The owner of a robotic mower sets its times on a small panel under a hatch at the tail. This part is the panel's face; it holds display and keys and closes an opening in the cover. Datum: the middle of its back face, u to the right, v up the slope, mm.

- Cover: opening u ±64, v −21.5 to 23.6. Four M3 screws at (±69, ±18). Between the two lies foam tape, 2 thick, adhesive on both faces, which must not be crushed.
- Display: board 80 × 36 centred at u −20, holes ±37.5, ±15.5 from there. Its glass stands 7.6 above the board, with 64.5 × 16 visible, behind a clear pane 70 × 24 × 1.5.
- Keys: six silicone buttons, 8 across, at u 30.5, 42 and 53.5, v ±5.5. Their board lies 6 behind, with screws at (27.5, 16), (56.5, 16) and (42, −16).

Rain can reach it when the hatch is open. 2,400 a year.

Posts, holes and a bevelled window in one thin plate make this a moulding. ASA stands the daylight it gets with the hatch open.

The plate is 150 × 56 × 2.5 mm. That covers the cover's opening and leaves a border for the foam tape all round. Round each cover screw a pad, 5.6 mm across, stands 2 mm out of the back. It meets the cover directly and takes the screw's pull, so the tape seals by its bond and isn't crushed.

The display's posts are 9.4 mm long: 7.6 for the glass, 1.5 for the pane and 0.3 of air. The key board's posts are 6 mm. All have pilot holes for small tapping screws, so there are no inserts to set.

The window measures 67 × 20 mm in front and narrows by 15° toward the pane, which is glued behind it. It shows the whole visible field and leaves a ledge for the glue. The key holes are 8.6 mm, 0.3 mm clear of each button all round.

CAD program (OpenSCAD, mm):

```openscad
// Console.

$fn = 96;
eps = 0.01;

CONSOLE = [150, 56, 2.5];
CONSOLE_R = 6;
CONSOLE_DRAFT = 1;
CONSOLE_FILLET = 1;
CONSOLE_SCREWS = [for (u = [-69, 69], v = [-18, 18]) [u, v]];
GASKET_T = 2;
GASKET_HOLE = 6;
// 1602 module
LCD_U = -20;
LCD_DEPTH = 9.4;
LCD_HOLES = [for (u = [-37.5, 37.5], v = [-15.5, 15.5]) [u, v]];
WINDOW = [70, 24];
WINDOW_R = 2;
KEYS_U = 42;
KEY_D = 8;
KEY_DEPTH = 6;
KEYS = [for (v = [5.5, -5.5], u = [-11.5, 0, 11.5]) [u, v]];
KEY_SCREWS = [[-14.5, 16], [14.5, 16], [0, -16]];

// Each post: diameter, pilot diameter, depth, place
posts = concat(
    [for (p = LCD_HOLES) [5, 1.8, LCD_DEPTH, [LCD_U + p[0], p[1]]]],
    [for (p = KEY_SCREWS) [5, 1.8, KEY_DEPTH, [KEYS_U + p[0], p[1]]]]
);

function lean(length, degrees) = length * tan(degrees);

// Centres of the corner arcs of a rounded rectangle
function corners(size, radius) =
    [for (x = [-1, 1], y = [-1, 1]) [x * (size[0] / 2 - radius), y * (size[1] / 2 - radius)]];

// A boss or core pin, d across at z0, that narrows toward z1.
// before and after lengthen it past z0 and z1 along the same taper.
module peg(d, z0, z1, at = [0, 0], draft = 0.5, before = 0, after = 0) {
    up = z1 > z0;
    start = z0 - (up ? before : -before);
    end = z1 + (up ? after : -after);
    r_start = d / 2 + lean(before, draft);
    r_end = d / 2 - lean(abs(z1 - z0) + after, draft);
    translate([at[0], at[1], min(start, end)])
        cylinder(h = abs(end - start), r1 = up ? r_start : r_end, r2 = up ? r_end : r_start);
}

module hole(d, z0, z1, at = [0, 0]) {
    peg(d, z0, z1, at, 0, eps, eps);
}

// Drafted plate with its top edge rounded
module panel() {
    steps = 16;
    f = CONSOLE_FILLET;
    zc = CONSOLE[2] - f;
    rc = CONSOLE_R - lean(zc, CONSOLE_DRAFT) - f / cos(CONSOLE_DRAFT);
    profile = concat(
        [[0, 0], [CONSOLE_R, 0]],
        [for (i = [0:steps])
            let (a = CONSOLE_DRAFT + (90 - CONSOLE_DRAFT) * i / steps)
            [rc + f * cos(a), zc + f * sin(a)]],
        [[0, CONSOLE[2]]]
    );
    hull()
        for (at = corners(CONSOLE, CONSOLE_R))
            translate(at)
                rotate_extrude()
                    polygon(profile);
}

// Display opening, widest at the front face
module window() {
    translate([LCD_U, 0, 0])
        hull()
            for (at = corners([WINDOW[0] - 3, WINDOW[1] - 4], WINDOW_R))
                peg(2 * WINDOW_R, CONSOLE[2], 0, at, 15, eps, eps);
}

difference() {
    union() {
        panel();
        for (p = posts)
            peg(p[0] + 0.2, 0, -p[2], p[3]);
        // pads that take the screws' pull off the gasket
        for (at = CONSOLE_SCREWS)
            peg(GASKET_HOLE - 0.4, 0, -GASKET_T, at, 2);
    }
    window();
    for (p = KEYS)
        hole(KEY_D + 0.6, 0, CONSOLE[2], [KEYS_U + p[0], p[1]]);
    for (at = CONSOLE_SCREWS)
        peg(3.5, CONSOLE[2], -GASKET_T, at, before = eps, after = eps);
    // blind pilots, open at the posts' ends
    for (p = posts)
        peg(p[1] + 0.1, -p[2], 0, p[3], before = eps);
}
```
